- Job: the side wall round a sail pack that later slides up and out. Datum: axis and lower face; mm.
- The pack's lid is 106 across, its top level with the case's rim at 59.
- Four strips inside guide the boom tips. Each is held by two M2 screws from outside, at heights 37 and 52, at 30, 120, 210 and 300 degrees. The strips' backs are rounded to radius 53.5.
- Base below: locating ring 106.9 across, 1.5 high. M3 screws come up at (±37, ±44.5) and (±44.5, ±37).
- Corner rails: inner faces 41.5 from both centre planes. Their brackets have top faces at height 57, with M3 threads at (±37, ±44.5).
- Nothing may reach more than 56 from either centre plane.
- Launch puts 59 N on it from the pack, in any direction. Vacuum.
- Quantity: 2 a year.

The bore has to be round and smooth over its full height, so I turn the case from solid 7075 and mill the corners afterwards.

The strips and the ring below set the bore at 107 mm, which leaves the lid 0.5 mm all round for air to escape. A 1.5 mm wall brings the outside to 110, or 55 from the axis, inside the limit of 56.

Lugs stand out at the foot and ears at the rim, both notched for the rails. The lugs are 5 mm thick, because eight M3 screws thread into them. The ears are 2, which fills the height from the brackets to the rim, and have plain 3.4 mm holes for screws from above. So the case is held at both ends.

Eight 2.4 mm holes in the wall take the guide strips' screws. The bore's ends are chamfered 0.3 to lead in the base and the returning pack. A fine groove, 0.15 deep, runs round at half height.

The model, in FreeCAD:

```python
"""Case."""

import FreeCAD as App
import Part
from FreeCAD import Vector

CLEAR = {2: 2.4, 2.5: 2.9, 3: 3.4}
LEAD_IN = 0.3
CORNER_R = 1.5
QUARTERS = (0, 90, 180, 270)
HALF = 50
RAIL = 8.5
RAIL_IN = HALF - RAIL
BOLT_NEAR, BOLT_FAR = 37, 44.5
CASE_R, CASE_WALL = 55, 1.5
BORE_R = CASE_R - CASE_WALL
SEAM_Z = 39
RIM_Z = 98
LUG, LUG_T, EAR, EAR_T, LUG_CUT = 49, 5, 47.5, 2, 2.8
NOTCH_X, NOTCH_Y, NOTCH_RELIEF = RAIL_IN - 0.02, RAIL_IN - 0.07, 0.9
EDGE = 0.3
GIRTH_LINE = (0.5, 0.15)  # the fine line round the wall at half its height: width, depth
WALL_SCREW_Z, GUIDE_ANGLE = (76, 91), 30
UP = Vector(0, 0, 1)


def turned_by(point, angle):
    """The point turned about the z axis."""
    return App.Rotation(UP, angle).multVec(point)


def corners(x, y):
    return [(-x, -y), (-x, y), (x, -y), (x, y)]


def slab(x, y, thickness):
    """A plate with cut corners, reaching x and y from the axis, its lower rim chamfered."""
    outline = [(x, y - LUG_CUT), (x - LUG_CUT, y), (LUG_CUT - x, y), (-x, y - LUG_CUT)]
    outline += [(-px, -py) for px, py in outline]
    points = [Vector(px, py, 0) for px, py in outline]
    plate = Part.Face(Part.makePolygon(points + points[:1])).extrude(UP * thickness)
    return plate.makeChamfer(EDGE, [e for e in plate.Edges if abs(e.CenterOfMass.z) < 0.001])


def lugged(reach, thickness):
    """A plate with four corner lugs, each notched for its rail, its lower rim chamfered."""
    plate = slab(reach, NOTCH_Y, thickness).fuse(slab(NOTCH_X, reach, thickness)).removeSplitter()
    reliefs = []
    for x, y in corners(NOTCH_X + NOTCH_RELIEF, NOTCH_Y + NOTCH_RELIEF):
        reliefs.append(Part.makeCylinder(CORNER_R, thickness, Vector(x, y, 0)))
        reliefs.append(Part.makeCone(CORNER_R + EDGE, CORNER_R, EDGE, Vector(x, y, 0)))
    return plate.cut(reliefs)


EAR_SCREWS = corners(BOLT_NEAR, BOLT_FAR)
THROUGH_BOLTS = corners(BOLT_FAR, BOLT_NEAR)
CASE_H = RIM_Z - SEAM_Z
WALL_HOLES = [(GUIDE_ANGLE + a, z) for a in QUARTERS for z in WALL_SCREW_Z]

# the cylinder's seam is turned into a lug, so that the rim arcs stay whole
case = Part.makeCylinder(CASE_R, CASE_H).rotated(Vector(0, 0, 0), UP, 45)
case = case.makeChamfer(EDGE, [e for e in case.Edges if isinstance(e.Curve, Part.Circle)])
lugs = lugged(LUG, LUG_T)
ears = lugged(EAR, EAR_T).mirror(Vector(0, 0, CASE_H / 2), UP)
case = case.multiFuse([lugs, ears]).removeSplitter()

case = case.cut([
    Part.makeCylinder(BORE_R, CASE_H + 2, Vector(0, 0, -1)),
    Part.makeCone(BORE_R + LEAD_IN, BORE_R, LEAD_IN),
    Part.makeCone(BORE_R, BORE_R + LEAD_IN, LEAD_IN, Vector(0, 0, CASE_H - LEAD_IN)),
])

width, depth = GIRTH_LINE
girth_base = Vector(0, 0, (CASE_H - width) / 2)
girth = Part.makeCylinder(CASE_R + depth, width, girth_base).cut(Part.makeCylinder(CASE_R - depth, width, girth_base))
case = case.cut(girth)

holes = [Part.makeCylinder(3 / 2, LUG_T, Vector(x, y, 0)) for x, y in EAR_SCREWS + THROUGH_BOLTS]
holes += [Part.makeCylinder(CLEAR[3] / 2, EAR_T, Vector(x, y, CASE_H - EAR_T)) for x, y in EAR_SCREWS]
holes += [
    Part.makeCylinder(CLEAR[2] / 2, 3 * CASE_WALL, turned_by(Vector(CASE_R - 2 * CASE_WALL, 0, z - SEAM_Z), a), turned_by(Vector(1, 0, 0), a))
    for a, z in WALL_HOLES
]
case = case.cut(holes)

result = case
Part.show(result)
```
